This is the foot of a carrier that brings two culture vessels to an autoclave, 385 mm in diameter and at 121 °C, and back to their base. From the base's centre line and front edge, it stands on a flat deck and drops over heating blocks and a clamp that fill x ±155 mm, y 89 to 212 mm, and rise right through it. Four posts on M4 screws stand on it at x ±162, y 105 and 195, 42 mm above the deck; they bring down up to 15 kg, 37 N each. Two 6 mm pins for parked pump heads are welded in at (20, 70) and (-20, 38). The carrier is set down by hand, wet or dry, and 300 are built yearly.

The tray is a frame round a large hole, so stiffness has to come from folds. One 2 mm 304 sheet with four bends gives a top, front and rear legs 42 mm high, and a 16 mm rim down each side.

The opening is 314 x 130 mm and clears the blocks by 2 mm at each side. Only a 16 mm strip remains beside it, under the posts. Over the 202 mm between the legs the posts bend it with 2.3 N m. A flat strip would see 210 MPa, about the yield of 304; with the rim it is near 18. The rim stops 24 mm short of the legs, and there the bare strip sees up to about 140 MPa.

The tray is 346 mm wide and 202 deep. Its corners are cut back to 324 mm at the legs, which puts it in a circle of 382 mm, so it enters the autoclave with 1.6 mm all round. Each leg has two arches, 108 x 28 mm. The two 3.4 mm holes in the front leg, at x ±13 and 12 mm above the deck, hold nothing and can be left out.

The model, in build123d:

```python
"""Carrier tray."""

from build123d import *

DECK_Z = 118
T = 2
BEND_R = 2
M3 = 3.4
M4 = 4.5
PIN_D = 6
PARK_HOLES = [(-20, -20), (20, 12)]
PARK_Y = 50
CARRIER_FRONT = 26
CARRIER_BACK = 228
TRAY_Z = 160
TRAY_W, TRAY_RIM, CORNER_X, CORNER_Y = 346, 16, 162, 24  # with its corners cut, the carrier fits an autoclave of 385
OPENING, OPENING_Y, ARCH, ARCH_X, LEG_HOLES = (314, 130), 150, (108, 28), 86, (13, 12)
PILLARS = [(x, y) for x in (-162, 162) for y in (105, 195)]
PARK_PINS = [(-x, PARK_Y - y) for x, y in PARK_HOLES]
DOWN = (Align.CENTER, Align.CENTER, Align.MAX)
CUT = Mode.SUBTRACT
FRONT = Rot(90, 0, 0)


def folded(*path):
    """Section of a bent sheet, whose metal lies to the right of the path."""
    p = [Vector(q) for q in path]
    with BuildSketch() as sketch:
        with BuildLine():
            FilletPolyline(path, radius=[BEND_R + T * ((b - a).cross(c - b).Z < 0) for a, b, c in zip(p, p[1:], p[2:])])
            offset(amount=T, side=Side.RIGHT)
        make_face()
    return sketch.sketch


def holes(d, depth, *places):
    with Locations(*places):
        Cylinder(d / 2, depth, align=DOWN, mode=CUT)


def carrier_outline(x, inset=0):
    """The plan of the tray, with its corners cut back."""
    front, back = CARRIER_FRONT, CARRIER_BACK
    right = [(CORNER_X, front + inset), (x, front + CORNER_Y), (x, back - CORNER_Y), (CORNER_X, back - inset)]
    return right + [(-u, v) for u, v in right[::-1]]


flat, r = TRAY_W / 2 - BEND_R - T, BEND_R + T
with BuildPart() as tray:
    extrude(Plane.YZ * folded((CARRIER_FRONT, DECK_Z), (CARRIER_FRONT, TRAY_Z), (CARRIER_BACK, TRAY_Z), (CARRIER_BACK, DECK_Z)), flat, both=True)
    with BuildSketch():
        Polygon(*carrier_outline(flat, r + 2 * T), align=None)
        with Locations((0, CARRIER_BACK / 2)):
            Rectangle(2 * CORNER_X, CARRIER_BACK)
    extrude(amount=TRAY_Z, mode=Mode.INTERSECT)
    with BuildSketch(Plane.XZ.offset(-CARRIER_FRONT - CORNER_Y)):  # a rim stiffens each end
        with Locations((flat, TRAY_Z - r)):
            Circle(r)
            Circle(BEND_R, mode=CUT)
            Rectangle(r, r, align=Align.MIN, mode=Mode.INTERSECT)
        with Locations((TRAY_W / 2, TRAY_Z - r)):
            Rectangle(T, TRAY_RIM - r, align=Align.MAX)
        mirror(about=Plane.YZ)
    extrude(amount=CARRIER_FRONT + 2 * CORNER_Y - CARRIER_BACK)
    with BuildSketch(Plane.XY.offset(TRAY_Z)), Locations((0, OPENING_Y)):
        RectangleRounded(*OPENING, 8)
    extrude(amount=-T, mode=CUT)
    with BuildSketch(Plane.XZ), Locations((-ARCH_X, DECK_Z), (ARCH_X, DECK_Z)):
        RectangleRounded(ARCH[0], 2 * ARCH[1], 6)
    extrude(amount=-CARRIER_BACK, mode=CUT)
    holes(M4, T, *[(x, y, TRAY_Z) for x, y in PILLARS])
    holes(M3, T, *[Pos(x, CARRIER_FRONT, DECK_Z + LEG_HOLES[1]) * FRONT for x in (-LEG_HOLES[0], LEG_HOLES[0])])
    holes(PIN_D + 0.1, T, *[(x, y, TRAY_Z) for x, y in PARK_PINS])

result = tray.part
```
